Floor structure for a 270 kg indoor robot, 500 a year. Datum: floor, middle of base; x rearward, mm.

- Battery 330 × 180 × 122, central, enters at x 418, at least 45 up.
- Underneath: drive sills, 64 wide, y ±186; caster stems (±345, ±203), keyed from above; limit screws, M10, (−152, ±186); guards (none rear right), (±400, ±211), (±376, ±237).
- On top, z 157: legs (±270, ±200), about 500 N each; bridge, M5, x −340, −110, 10, 230, y ±109; rails, M5, x 38, 138, 238, y ±162; fenders, M4, x −190, 20, 230, y ±238; switch bracket, M5, (327, −172), (311, −156); fuse board feet (−45 ± 60, −175 ± 46).
- Ends, x ±418, z 169: sensors, M4, y ±127, ±179; at the rear, battery plate, M5, y ±110.
- Front plate: M5, (−392, ±108), and (−395, ±45) under the battery's level.
- Motor leads rise at (−150, ±138).

Hands must reach cables ahead of the battery.

One folded sheet can be both the battery's tunnel and the deck for everything else. I use 2.28 mm S235, laser-cut and bent, because legs and sills are welded to it.

The section is a hat. The tunnel is 185.4 wide inside, which leaves 2.7 on each side of the battery for guide strips, and its underside is 50 above the floor. The wings reach y ±250. Along the middle 470 mm their edges turn down 20 mm, which stiffens them beside the drive units.

Tabs at both ends turn up to z 176, so sensors and battery plate screw to upright faces at x ±418. At the tunnel's mouth a 48 mm wide tab turns down, and the battery slides in over a bend instead of a cut edge.

Two 160 × 120 windows in the tunnel's floor, with 20 mm corners, let a hand reach the cables ahead of the battery. Holes over the caster stems pass the key.

CAD program (CadQuery, mm):

```python
"""Chassis. A hat section: the battery tunnel between two wings, whose top is z = 0."""

import math
import cadquery as cq

SIDES = (-1, 1)
CORNERS = [(i, j) for i in SIDES for j in SIDES]
CLEARANCE = 50
CORNER_X, CORNER_Y = 376, 221  # scanner axes, and the centres of the covers' corners
AXLE_X = 38
CASTER_X = 345
CASTER_Y = 203
PLATE = 2.28
BEND_R = 2.5
CLINCH_HOLE = {4: 5.4, 5: 6.4}
WING_Z, WING_Y, TUNNEL_Y, END_X = 157, 250, 95, 418
WING_X = END_X - PLATE - BEND_R
LIP_X = 235
LIP_H = 20
WING_R = 15
TABS, TAB_TOP, TAB_SCREW_Z = ((103, 135), (170, 186)), 176, 169
BRIDGE_SCREWS = [(x, s * 109) for x in (-340, -110, 10, 230) for s in SIDES]
RETAINER_SCREW_Y = 110
FRONT_X, FRONT_SCREWS = -410, [(-392, s * 108) for s in SIDES]
APRON_SCREWS = [(FRONT_X + 15, s * 45) for s in SIDES]
BRACKET_SCREWS = (-69, -92)
ARM_Y = 186
LIMIT_X = -190
LIMIT_M = 10
FENDER_R = 62
FENDER_Y = CORNER_Y + FENDER_R
BOSS_SCREW = 45
BOSS_XS = (-190, 20, 230)
GUARD_SCREWS = [(24, -10), (0, 16)]
SONAR_Y = 153
SONAR_SCREW = 26
DIN_X = 138
DIN_Y = 162
DIN_SCREWS = (-100, 0, 100)
STANDOFF_D = 4.2
FUSE_PCB_AT = (-45, -175)
FUSE_PCB_HOLES = [(FUSE_PCB_AT[0] + i * 60, FUSE_PCB_AT[1] + j * 46) for i, j in CORNERS]
GROMMET_AT, GROMMET_HOLE = (-150, 138), 22

SCANNER_CORNERS, GUARD_CORNERS, SWITCH_CORNER = [(-1, -1), (1, 1)], [(1, -1), (-1, 1)], (1, -1)
BRACKET_FEET = [
    (SWITCH_CORNER[0] * (CORNER_X + u / math.sqrt(2)), SWITCH_CORNER[1] * (CORNER_Y + u / math.sqrt(2)))
    for u in BRACKET_SCREWS
]
SIDE_BOSSES = [(x, s * (FENDER_Y - BOSS_SCREW)) for s in SIDES for x in BOSS_XS]
DIN_FEET = [(DIN_X + x, s * DIN_Y) for s in SIDES for x in DIN_SCREWS]
GUARD_FEET = [
    (i * (CORNER_X + x), j * (CORNER_Y + y))
    for i, j in GUARD_CORNERS + SCANNER_CORNERS[:1]
    for x, y in GUARD_SCREWS
]
SONAR_SCREWS = [(j * SONAR_Y + s * SONAR_SCREW, 0) for j in SIDES for s in SIDES]

outer_r = BEND_R + PLATE
floor = CLEARANCE + PLATE - WING_Z  # upper face of the tunnel's floor
wall = TUNNEL_Y - PLATE  # inner face of the tunnel's wall
tab_z = TAB_SCREW_Z - WING_Z


def flange(workplane, height):
    """The section of an edge bent square from +x to -y; the bend starts at the origin."""
    return (
        workplane.moveTo(-5, 0)
        .lineTo(0, 0)
        .tangentArcPoint((outer_r, -outer_r), relative=False)
        .lineTo(outer_r, -height)
        .lineTo(BEND_R, -height)
        .lineTo(BEND_R, -outer_r)
        .tangentArcPoint((0, -PLATE), relative=False)
        .lineTo(-5, -PLATE)
        .close()
    )


# one wing with its half of the tunnel
half = (
    cq.Workplane("YZ", origin=(-WING_X, 0, 0))
    .moveTo(0, floor)
    .lineTo(wall - BEND_R, floor)
    .tangentArcPoint((wall, floor + BEND_R), relative=False)
    .lineTo(wall, -outer_r)
    .tangentArcPoint((wall + outer_r, 0), relative=False)
    .lineTo(WING_Y, 0)
    .lineTo(WING_Y, -PLATE)
    .lineTo(TUNNEL_Y + BEND_R, -PLATE)
    .tangentArcPoint((TUNNEL_Y, -outer_r), relative=False)
    .lineTo(TUNNEL_Y, floor + BEND_R)
    .tangentArcPoint((wall - BEND_R, floor - PLATE), relative=False)
    .lineTo(0, floor - PLATE)
    .close()
    .extrude(2 * WING_X)
    .edges("|Z and >Y")
    .fillet(WING_R)
)
half = half.union(flange(cq.Workplane("YZ", origin=(-LIP_X, WING_Y, 0)), LIP_H).extrude(2 * LIP_X))
for y0, y1 in TABS:
    plane = cq.Plane(origin=(WING_X, y0, -PLATE), xDir=(1, 0, 0), normal=(0, 1, 0))
    tab = flange(cq.Workplane(plane), TAB_TOP - WING_Z + PLATE).extrude(y1 - y0)
    half = half.union(tab).union(tab.mirror("YZ"))

apron = flange(cq.Workplane("XZ", origin=(WING_X, 24, floor)), 14 + PLATE / 2).extrude(48)
windows = (
    cq.Workplane("XY", origin=(0, 0, floor - 1.5 * PLATE))
    .pushPoints([(-270, 0), (-70, 0)])
    .rect(160, 120)
    .extrude(2 * PLATE)
    .edges("|Z")
    .fillet(20)
)
body = half.mirror("XZ", union=True).union(apron).cut(windows)

# holes in the wings
body = (
    body.copyWorkplane(cq.Workplane("XY"))
    .pushPoints([(GROMMET_AT[0], s * GROMMET_AT[1]) for s in SIDES])
    .hole(GROMMET_HOLE, PLATE)
    .pushPoints([(AXLE_X + LIMIT_X, s * ARM_Y) for s in SIDES])
    .hole(LIMIT_M + 3, PLATE)
    .pushPoints([(i * CASTER_X, j * CASTER_Y) for i, j in CORNERS])
    .hole(14, PLATE)  # way for the key to the caster's stem
    .pushPoints(BRIDGE_SCREWS + FRONT_SCREWS + BRACKET_FEET)
    .hole(CLINCH_HOLE[5], PLATE)
    .pushPoints(SIDE_BOSSES)
    .hole(CLINCH_HOLE[4], PLATE)
    .pushPoints(DIN_FEET)
    .hole(6, PLATE)
    .pushPoints(GUARD_FEET)
    .hole(4, PLATE)
    .pushPoints(FUSE_PCB_HOLES)
    .hole(STANDOFF_D, PLATE)
)

# holes in the floor and the tabs
body = (
    body.copyWorkplane(cq.Workplane("XY", origin=(0, 0, floor)))
    .pushPoints(APRON_SCREWS)
    .hole(6, PLATE)
    .copyWorkplane(cq.Workplane("YZ", origin=(END_X, 0, tab_z)))
    .pushPoints([(s * RETAINER_SCREW_Y, 0) for s in SIDES])
    .hole(CLINCH_HOLE[5], PLATE)
    .pushPoints(SONAR_SCREWS)
    .hole(CLINCH_HOLE[4], PLATE)
    .copyWorkplane(cq.Workplane("YZ", origin=(PLATE - END_X, 0, tab_z)))
    .pushPoints(SONAR_SCREWS)
    .hole(CLINCH_HOLE[4], PLATE)
)

result = body
```
